- Closes the belly of a 720 g camera drone and carries its rear weight on the ground.
- Datum: on the middle line of the frame's lower rim, 60.8 mm ahead of its rear end; x right, y forward, z up.
- Rim: 50.5 mm wide from y −51 to 32, 46 mm wide from y 42 to 60; ends at y −60.8 and 64.3.
- Frame posts end at z 0, at (±9, −48.5) and (±15.5, 57.5), each with a 1.3 mm pilot hole for a 1.7 mm screw.
- Two cameras look down at y −27 and 23: barrels 5.6 mm, tips at z −6.9. A 12 × 6 mm height sensor, long side across, looks down at y 12.5, tip also at z −6.9.
- Heat-sink fins reach z −5.
- A blower 25 mm square, centred at (0, 47.5) with its underside at z −3, takes air in from above and blows it aft to the heat sink.
- A strap 25 mm wide and 1.2 mm thick is drawn tight under the floor, centred on y −4.5.
- Ground load near y −40: 4 N at rest, 12 N in a hard landing.
- Dry weather, 0 to 40 °C; 20,000 a year.

The piece is a shallow tray with several openings, so I mould it in PC-ABS, which takes knocks. The wall is about 1 mm and the outside floor lies at z −7.5. That puts the lens tips inside the floor's thickness, 0.6 mm behind the outer face, where they don't scrape. The 6.6 mm holes leave 0.5 mm round each barrel.

The sensor's slot starts at y 9.2, which is 1.2 mm clear of the strap. Two hollow feet at (±19.6, −40.5) reach 2 mm below the floor, so the aircraft doesn't stand on the 1.2 mm strap. Each foot has an 11 × 4.6 mm sole, and its sides flare by 8° to spread the landing load and leave the mould.

Four 5.8 mm bosses meet the frame's posts. Their 3.7 mm wells sink the screw heads and leave 1.2 mm of plastic under each. Eight slots of 8 × 1.6 mm lie between y 38 and 50.

CAD program (build123d, mm):

```python
"""Bottom cover. Heights count from 24 mm below the brief's datum, so the frame's lower rim (BELLY_SEAM) lies at z 24; x and y are the brief's."""

import math
from functools import cache
from build123d import *

CLEAR = 2
BOSS = 3.6
HEAD_ROOM = 3.7
WAIST_SEAM = 44.5
BELLY_SEAM = 24
BELLY_Z = 16.5
BELLY_PLAN = [(17, -63.4, 9), (25.6, -54, 5), (25.6, 33, 12), (23.4, 43, 12), (23.4, 61, 4), (19.5, 65, 4)]  # at the waist seam: x, y, radius
BELLY_TAIL_RAKE = 2.6  # the tail draws in by so much down to the belly seam
KEEL_ROWS = [(BELLY_SEAM, 0, 0), (22.6, 0.2, 0.9), (19, 1.2, 8), (BELLY_Z, 3.4, 16)]  # z, how far the sides draw in, how far the tail does
LENS_HOLE = 6.6
BELLY_POSTS = [(9, -48.5), (15.5, 57.5)]
DOWN_LENSES, RANGER_Y = (-27, 23), 12.5
Z = Vector(0, 0, 1)
SIDES = (1, -1)


def tan(degrees):
    return math.tan(math.radians(degrees))


def oblong(x0, x1, y0, y1, r=0):
    return [(x0, y0, r), (x1, y0, r), (x1, y1, r), (x0, y1, r)]


def both(half):
    """A whole outline from its right half."""
    return [*half, *((-p[0], *p[1:]) for p in reversed(half) if p[0])]


def outline(corners, inset=0.0, z=0.0):
    """A closed wire through corners (x, y, radius), drawn in by inset."""
    spots = [Vector(p[0], p[1], z) for p in corners]
    turn = math.copysign(1, sum(a.X * b.Y - a.Y * b.X for a, b in zip(spots, spots[1:] + spots[:1])))
    bends = []
    for k, p in enumerate(spots):
        a, b = (spots[k - 1] - p).normalized(), (spots[(k + 1) % len(spots)] - p).normalized()
        half, convex = math.acos(a.dot(b)) / 2, math.copysign(1, b.cross(a).Z * turn)
        middle = (a + b).normalized()
        p, r = p + middle * (convex * inset / math.sin(half)), corners[k][2] if len(corners[k]) > 2 else 0
        r = max(r - convex * inset, 0.15) if r else 0
        bends.append((p + a * (r / math.tan(half)), p + middle * (r / math.sin(half) - r), p + b * (r / math.tan(half))))
    edges = []
    for bend, following in zip(bends, bends[1:] + bends[:1]):
        if (bend[0] - bend[2]).length > 1e-6:
            edges.append(Edge.make_three_point_arc(*bend))
        if (bend[2] - following[0]).length > 1e-6:
            edges.append(Edge.make_line(bend[2], following[0]))
    return Wire(edges)


def prism(corners, z0, z1, draft=0.0, inset=0.0, on=Plane.XY):
    """An outline at z0, carried to z1; it narrows on the way by draft (degrees)."""
    if not draft:
        return on.location * Solid.extrude(Face(outline(corners, inset, z0)), (0, 0, z1 - z0))
    return on.location * Solid.make_loft([outline(corners, inset, z0), outline(corners, inset + abs(z1 - z0) * tan(draft), z1)], True)


def block(x0, x1, y0, y1, z0, z1, r=0, draft=0.0):
    return prism(oblong(x0, x1, y0, y1, r), z0, z1, draft)


def peg(at, way, d, length, draft=0.0):
    """A boss, or the room of a hole: d across at its start, narrowing by draft."""
    start = Plane(Vector(at), z_dir=Vector(way))
    return Solid.make_cone(d / 2, d / 2 - length * tan(draft), length, start) if draft else Solid.make_cylinder(d / 2, length, start)


def paired(*shapes):
    """Shapes of the right side, and their mirror images on the left."""
    return [*shapes, *(s.mirror(Plane.YZ) for s in shapes)]


def cut(*shapes):
    add(list(shapes), mode=Mode.SUBTRACT)


def grow(*shapes):
    add(list(shapes))


def stadium(long, wide):
    """Corners of a slot along y."""
    return oblong(-wide / 2, wide / 2, -long / 2, long / 2, wide / 2)


def post(x, y, tip, root, d=BOSS):
    """A drafted screw boss from its tip down or up to its root."""
    return peg((x, y, tip), Z * (root - tip), d, abs(root - tip), -0.7)


def twice(spots):
    """Places (x, y) of the right side, and those of the left."""
    return [(side * x, y) for x, y in spots for side in SIDES]


def belly_plan(z):
    """The lower body's outline at height z: the flanks have 1 degree of draft, the tail is raked."""
    drop = WAIST_SEAM - z
    rake = BELLY_TAIL_RAKE * drop / (WAIST_SEAM - BELLY_SEAM)
    return both([(x and x - drop * tan(1), y + rake if y < 0 else y - drop * tan(2), r) for x, y, r in BELLY_PLAN])


def keel(wall=0.0):
    """The bottom cover's outer shape, or the room inside a wall."""
    rows = [(z + wall * lift, side + wall, tail + wall * lift) for (z, side, tail), lift in zip(KEEL_ROWS, (1, 0.6, 0.5, 1))]
    return Solid.make_loft([outline([(x, y + (tail - side + wall) * (y < 0), r) for x, y, r in belly_plan(BELLY_SEAM)], side, z) for z, side, tail in rows], True)


FOOT_AT, FOOT_Z = (19.6, -40.5), 14.5


def belly_foot(wall=0.0):
    return Pos(FOOT_AT) * prism(stadium(11, 4.6), FOOT_Z + wall, 20.6 + 3 * wall, -8, wall)


@cache
def make_bottom_cover():
    with BuildPart() as cover:
        grow(keel(), *paired(belly_foot()))
        cut(keel(1), *paired(belly_foot(1)))
        grow(*(post(x, y, BELLY_SEAM, BELLY_Z - 1, 5.8) & keel(0.5) for x, y in twice(BELLY_POSTS)))
        cut(*(peg((x, y, BELLY_SEAM - 1.2), -Z, HEAD_ROOM, 8, -0.7) for x, y in twice(BELLY_POSTS)))
        cut(*(peg((x, y, 21), Z, CLEAR, 4) for x, y in twice(BELLY_POSTS)), *(peg((0, y, 15), Z, LENS_HOLE, 4) for y in DOWN_LENSES))
        cut(block(-6.3, 6.3, RANGER_Y - 3.3, RANGER_Y + 3.3, 15, 19, 2.5), *paired(*(block(9, 17, 38 + 3.6 * k, 39.6 + 3.6 * k, 15, 19, 0.7) for k in range(4))))
    return cover.part


result = make_bottom_cover()
```
